A drone stands on two runners, one under each leg. The leg's foot is a 60 mm long sleeve round the middle of the runner, bored 16.3 mm and crossed by two M4 bolts, 15 degrees from level, 22 mm ahead of and behind the centre. A rubber boot with a 15.2 mm bore, 51 mm deep, is pushed on each end and makes the contact with the ground, which has to lie about 205 mm from the centre for a steady stand. In a hard landing each boot pushes up with 375 N, and the runner must spring back straight. It lives outdoors. Plan for 240 a year.

Bending decides this piece. From the sleeve's end to the middle of a boot is 175 mm, so a landing gives 375 N x 175 mm = 66 N m. A 16 x 1 mm tube has a section modulus of 166 mm³, and sees 395 MPa. 6061 would stay bent, since it yields at about 276 MPa, but 7075-T6 holds to about 500. A 14 x 1 mm tube would reach 530 MPa and fail even in 7075.

The tube is 460 mm long, which puts the middle of each boot about 205 mm out. It weighs only 60 g. It is sawn from stock, and a jig drills the two 4.5 mm cross holes 44 mm apart. They go through the sides, near the neutral axis, and lie inside the sleeve, where they cost little strength. Anodising protects the surface outdoors.

The model, in CadQuery:

```python
"""Skid."""

import cadquery as cq

M4_CLEAR = 4.5
SKID_BOLT = 22
SKID_D, SKID_WALL, SKID_L = 16, 1, 460

bolt_holes = (
    cq.Workplane("YZ")
    .pushPoints([(side * SKID_BOLT, 0) for side in (-1, 1)])
    .circle(M4_CLEAR / 2)
    .extrude(SKID_D, both=True)
)

skid = (
    cq.Workplane("XZ", origin=(0, SKID_L / 2, 0))
    .circle(SKID_D / 2)
    .circle(SKID_D / 2 - SKID_WALL)
    .extrude(SKID_L)
    .cut(bolt_holes)
)

result = skid
```
